A hinged port cover on a boat needs a stiff upright lower edge that carries its fittings and fender. Datum: x aft from the cover's front end, z up from the fender line's lower edge, in mm.
- Cover: 1,092 long. Its side runs outward 7° as far as x 614, then straight aft.
- The 2 mm cover skin slopes down to this part's inner face, meeting it at z 233 in front, falling to 148 at x 614 and level from there.
- Fender: 54 high, bonded along the outside from z 0.
- Two latches at x 43 and 1,049, z 101: flange 76 across, barrel 22, a cam reaching 38 to one side that must pass through from outside; two M4 screws 56 apart, one above the other.
- Recessed handle at x 696, z 101: body 89 × 41, M4 studs 104 apart.
- Handle pull 100 N; quay bumps; salt spray.
- 20 a year.

Bumps and latch pulls land on this edge, so it is 4 mm 5052 where the skin is only 2 mm. That thickness also holds the latches' M4 threads directly, without nuts behind.

The blank is cut by laser and folded once, by 7° with a 6 mm inside radius, at x 614 where the side straightens. Its top edge follows the skin's slope and stands 1 mm above it to give the weld a corner. The skirt is therefore 234 mm high in front and 149 mm aft. Even the low end has room for the 76 mm latch flange above the 54 mm fender.

Each latch has a 58 × 24 mm slot, not a round hole, so barrel and cam go in together from outside. The handle's cut-out is 90 × 42 mm with 4.5 mm holes for its studs. Powder coat follows the welding.

The part in CadQuery (millimetres):

```python
"""Fore skirt port.

Drawn in the boat's coordinates: the brief's x 0 lies at x 1306 and its z 0 at z 896; y runs to starboard from the boat's middle.
"""

import math
import cadquery as cq

SIDES = (-1, 1)  # port, starboard
CLEAR = {3: 3.4, 4: 4.5, 5: 5.5, 6: 6.6, 8: 9, 10: 11, 12: 13.5}  # clearance holes
TOP = 1256
TOP_HALF = 920
BEAM, KNEE = 1112, 1040
FLARE_X, FLARE = 1920, 7  # ahead of this the skirts turn in
SKIRT_LOW = 896
SKIRT_T = 4
BEND = 6  # inside radius
SEAMS, SEAM_GAP = (1304, 2400), 2
FITTING_Z = 997  # middle of latches and handle
LATCH_IN, LATCH_SLOT, LATCH_SCREWS = 45, (58, 24), [(0, s * 28) for s in SIDES]
HANDLE_X, HANDLE_CUT, HANDLE_STUDS = 2002, (90, 42), 104
SLOPE = (TOP - KNEE) / (BEAM - TOP_HALF)
TURN_IN = math.tan(math.radians(FLARE))


def breadth(x, inset=0):
    """Half breadth of the skirts."""
    return BEAM - inset if x >= FLARE_X else BEAM - (FLARE_X - x) * TURN_IN - inset * math.hypot(1, TURN_IN)


def slope_z(y):
    return TOP - (y - TOP_HALF) * SLOPE


def on_skirt(x, z, side):
    """A workplane on the skirt's outer face: x runs aft, y up, the normal outward."""
    turn = TURN_IN if x < FLARE_X else 0
    return cq.Workplane(cq.Plane((x, side * breadth(x), z), (1, side * turn, 0), (-turn, side, 0)))


def rounded(length, width, radius):
    return cq.Sketch().rect(length, width).vertices().fillet(radius)


side = -1
start, end = SEAMS[0] + SEAM_GAP, SEAMS[1] - SEAM_GAP
fore_height, aft_height = (slope_z(breadth(x, SKIRT_T)) + 1 - SKIRT_LOW for x in (start, FLARE_X))

# the bend where the skirt turns in
outer = BEND + SKIRT_T
setback = outer * math.tan(math.radians(FLARE / 2))
bend_x, bend_y = FLARE_X + setback, side * (BEAM - outer)


def on_bend(radius, angle):
    a = math.radians(angle)
    return bend_x - radius * math.sin(a), bend_y + side * radius * math.cos(a)


# fore flat, with its rising top edge
full = (FLARE_X - start) * math.hypot(1, TURN_IN)
length = full - setback
fore = (
    on_skirt(start, SKIRT_LOW, side)
    .polyline([
        (0, 0),
        (length, 0),
        (length, fore_height + (aft_height - fore_height) * length / full),
        (0, fore_height),
    ])
    .close()
    .extrude(-SKIRT_T)
)

# bend and aft flat
aft = (
    cq.Workplane("XY", origin=(0, 0, SKIRT_LOW))
    .moveTo(*on_bend(outer, FLARE))
    .threePointArc(on_bend(outer, FLARE / 2), on_bend(outer, 0))
    .lineTo(end, side * BEAM)
    .lineTo(end, side * (BEAM - SKIRT_T))
    .lineTo(*on_bend(BEND, 0))
    .threePointArc(on_bend(BEND, FLARE / 2), on_bend(BEND, FLARE))
    .close()
    .extrude(aft_height)
)

edge = fore.union(aft)

# latches
for x in (SEAMS[0] + LATCH_IN, SEAMS[1] - LATCH_IN):
    latch = on_skirt(x, FITTING_Z, side)
    edge = edge.cut(latch.placeSketch(rounded(*LATCH_SLOT, 10)).extrude(2 * SKIRT_T, both=True))
    edge = edge.cut(latch.pushPoints(LATCH_SCREWS).circle(4 / 2).extrude(2 * SKIRT_T, both=True))

# handle
handle = on_skirt(HANDLE_X, FITTING_Z, side)
studs = [(s * HANDLE_STUDS / 2, 0) for s in SIDES]
edge = edge.cut(handle.pushPoints(studs).circle(CLEAR[4] / 2).extrude(2 * SKIRT_T, both=True))
edge = edge.cut(handle.placeSketch(rounded(*HANDLE_CUT, 4)).extrude(2 * SKIRT_T, both=True))

result = edge
```
